- Four of these per machine, 600 a year, join the base of a laboratory robot to its top frame and leave open windows between them.
- Datum: the post's outer vertical edge (before rounding); heights from the bench.
- Base: its top is at 56 mm. Its corner stands 8.8 mm inside the post's two outer faces and should be hidden down to height 4.
- Top frame: underside at 597 mm.
- Screws: M6, from below and from above, at (19.4, 42.1) and (42.1, 19.4) mm from the outer faces.
- Moving covers pass 56.5 mm behind the front face. At the rear, a gantry motor comes within 56.5 mm of the rear face.
- A sleeved pair of wires must run hidden from base to frame and stay reachable. It passes both through 8.5 mm holes, 45.5 mm from the datum edge along the diagonal.
- The slanting face toward the deck has six plain 4 mm holes, 9 mm deep, in pairs 37 mm apart at heights 127, 277 and 427 mm.
- Load: up to 440 N of pull.
- Wiped with ethanol.

All four corners can share one section, and 600 pieces a year justify an extrusion die. I use 6063-T6, which extrudes well.

The section is 55.5 mm square, 1 mm short of the passing covers. Its inner corner is cut off at 52 mm along the diagonal, which keeps the window wide and gives a flat face for the wires. There a groove 10 mm wide lies under a recess 27.6 mm wide and 1.5 mm deep for a screwed cover strip, with six M3 threads. A triangular hollow takes out metal while leaving solid corners for the M6 threads.

About 1,800 mm² remain, so 440 N gives 0.2 MPa. Strength decides nothing here; room for threads and wires does.

At the foot the inside is milled away up to height 56. The post then stands on the base, and 8.5 mm skirts cover the base's corner with a 0.3 mm gap. Behind the rounded outer edge they thin to 2.9 mm, which is enough for a cover that carries no load. Shallow reliefs run along both window edges.

The part in OpenSCAD (millimetres):

```openscad
// Post.

$fn = 96;
eps = 0.01;

CORNER_R = 22;
BASE_Z = 4;
BASE_TOP = 56;
WINDOW_TOP = 499;
FRAME_Z = 597;
BASE_SKIN = 8;
FRAME_T = 10;
POST = 55.5;
POST_FACE = 52;
RELIEF_W = 16;
RELIEF_DEEP = 4;
SKIRT = 8.5;
CUTTER_R = 6.5;
STRIP_W = 27;
SHEET = 1.5;

function row(pitch, count = 2, middle = 0) =
    [for (k = [0 : count - 1]) middle + pitch * (k - (count - 1) / 2)];

module hole(d, depth) {
    translate([0, 0, -depth]) cylinder(d = d, h = depth + eps);
}

module tapped(d, length, grip) {
    hole(d, ceil(length - grip + 0.6 * d));
}

module post_section() {
    flat = POST_FACE * sqrt(2) - POST;
    corner = [for (a = [180 : 360 / $fn : 270]) CORNER_R * [1 + cos(a), 1 + sin(a)]];
    difference() {
        polygon(concat(corner, [[POST, 0], [POST, flat], [flat, POST], [0, POST]]));
        offset(r = 4) offset(delta = -4)
            polygon([[12, 12], [34, 12], [12, 34]]);
        rotate(45) translate([POST_FACE, 0]) {
            square([2 * SHEET, STRIP_W + 0.6], center = true);
            offset(r = 3) square([23 - 2 * 3, 10 - 2 * 3], center = true);  // cable groove
        }
    }
}

// the seat for the base's corner, and the relief along each window
module seat_and_relief() {
    translate([SKIRT, SKIRT + POST, BASE_TOP - 2 * POST])
        rotate([90, 0, 0])
            linear_extrude(POST)
                offset(r = CUTTER_R)
                    translate([CUTTER_R, CUTTER_R])
                        square(2 * (POST - CUTTER_R));
    hull()
        for (z = [BASE_TOP + RELIEF_W, WINDOW_TOP - RELIEF_W])
            translate([POST, -eps, z])
                rotate([-90, 0, 0])
                    cylinder(h = RELIEF_DEEP + eps, r1 = RELIEF_W + eps, r2 = RELIEF_W - RELIEF_DEEP);
}

difference() {
    translate([0, 0, BASE_Z])
        linear_extrude(FRAME_Z - BASE_Z) post_section();

    seat_and_relief();
    mirror([1, 0, 0]) rotate([0, 0, 90]) seat_and_relief();

    rotate([0, 0, 45]) {
        // Post screws and frame screws
        for (y = row(32)) {
            translate([43.5, y, BASE_TOP]) rotate([180, 0, 0]) tapped(6, 25, BASE_SKIN - 1);
            translate([43.5, y, FRAME_Z]) tapped(6, 25, FRAME_T);
        }
        // Strip screws
        for (y = row(18), z = row(200, 3, 275))
            translate([POST_FACE - SHEET, y, z]) rotate([0, 90, 0]) tapped(3, 6, SHEET);
        // Post holes
        for (y = row(37), z = row(150, 3, 277))
            translate([POST_FACE, y, z]) rotate([0, 90, 0]) hole(4, 9);
    }
}
```
